A patient turntable's drive must slip before it can hurt anyone. The pinion sits on its driving hub by way of this part, which rubs. One per turntable, 60 a year.
- Hub: spigot 24.94 mm in diameter, rising from a flat steel shoulder 50 mm across.
- Pinion: steel, bore 31 mm, 25 mm wide. Its lower face must run 3 mm above the shoulder, and it must stay fixed to this part.
- A disc spring, bore 25.4 mm, presses down with 3.5 kN. Its inner edge bears between radii 12.7 and 14 mm, level with the pinion's top.
- Spring and hub turn together.
- Slip at about 16 N m; slipping is rare and slow.

Steel on steel would gall when it slips, so the rubbing part is phosphor bronze, turned from bar in two chuckings.

It is a flanged bush 28 mm long. The flange, 3 mm thick and 44 mm across, sets the pinion's height and rubs on the hub's shoulder at a mean radius of 17.5 mm. The top end rubs under the spring at about 13.4 mm. With a friction of 0.15 the slip torque is 3,500 x 0.15 x (17.5 + 13.4) = 16 N m. The flange carries only 3.5 MPa; the spring's edge presses harder, about 32 MPa.

Outside, the body is 31.04 mm, a press fit of 0.04 mm in the pinion, with a chamfer to start it. Pressing closes the bore by nearly as much. It is therefore turned to 25.00 mm, which leaves about 0.02 mm on the spigot. The top ends flush with the pinion, so the spring touches bronze only.

The part in CadQuery (millimetres):

```python
"""Clutch sleeve."""

import cadquery as cq

RING_W = 25


def make_clutch_sleeve():
    return (
        cq.Workplane("XZ")
        .polyline([(13, 0), (22, 0), (22, 3), (15.52, 3), (15.52, RING_W + 2.5), (15, RING_W + 3), (12.5, RING_W + 3), (12.5, 0.5)])
        .close()
        .revolve(360, (0, 0, 0), (0, 1, 0))
    )


result = make_clutch_sleeve()
```
